Inside a robot's forearm, a gear at the rear has to turn a reducer input at the front, and another shaft, 40 mm thick, must turn freely on the same line within. Design the outer drive shaft, 200 a year. Take the ledge inside the gear's hub as zero: the gear's 60 mm bore runs from there to 49 mm, and the reducer's 60 mm bore from 1,399 mm to a ledge at 1,469. Both hubs have keyways for 8 × 7 mm keys, and the shaft must slide in at assembly. The forearm's bore is nowhere under 124 mm. Peak torque is 61 N m, at up to 1,030 rpm.

A tube is the only shape that lets the inner shaft through. I take 60 × 48 mm C45 tube, which leaves 4 mm all round the 40 mm shaft.

Whirling decides more than strength. Between hubs 1,350 mm apart this tube's first whirl lies near 5,000 rpm, well above 1,030. At 61 N m it winds up by less than a tenth of a degree.

It is 1,468 mm long, so it has 1 mm of play between the two ledges and can't be jammed endways. The outside is ground to 59.96 mm to slide into both hubs, with 0.4 mm chamfers to start it. Tube sold as 60 mm may come 0.25 mm thinner and would not grind clean, so I order it drawn to 60.5 mm outside, with the same bore.

Each end has a closed keyway for a 40 mm key, 4 mm deep. The key pushes with 61 N m / 30 mm = 2 kN. The tube is cut off, ground, chamfered and slotted, with no other turning. The chamfers come after the grinding, which takes about 0.27 mm off all round and would leave little of them.

The model, in CadQuery:

```python
"""Roll shaft. z runs from the gear to the reducer; the ledge inside the gear's hub, the brief's zero, lies at z = -29."""

import cadquery as cq

LONG_KEY = (8, 7, 40, 4)  # width, height, length, sunk; DIN 6885 A
ROLL_TUBE = (60, 48)
ROLL_REDUCER_X = 1400
SHAFT_LEAD = 0.4

outside, inside = ROLL_TUBE
start, end, under = -28.5, ROLL_REDUCER_X + 39.5, 0.04
keys = [-4, ROLL_REDUCER_X + 12]
body = (outside - under) / 2

shaft = (
    cq.Workplane("XY", origin=(0, 0, start))
    .circle(body)
    .extrude(end - start)
    .edges("%CIRCLE")
    .chamfer(SHAFT_LEAD)
    .faces(">Z")
    .workplane()
    .hole(inside)
)

width, height, length, sunk = LONG_KEY
keyways = (
    cq.Workplane("YZ", origin=(outside / 2 - sunk, 0, 0))
    .pushPoints([(0, middle) for middle in keys])
    .slot2D(length, width, 90)
    .extrude(height)
)

result = shaft.cut(keyways)
```
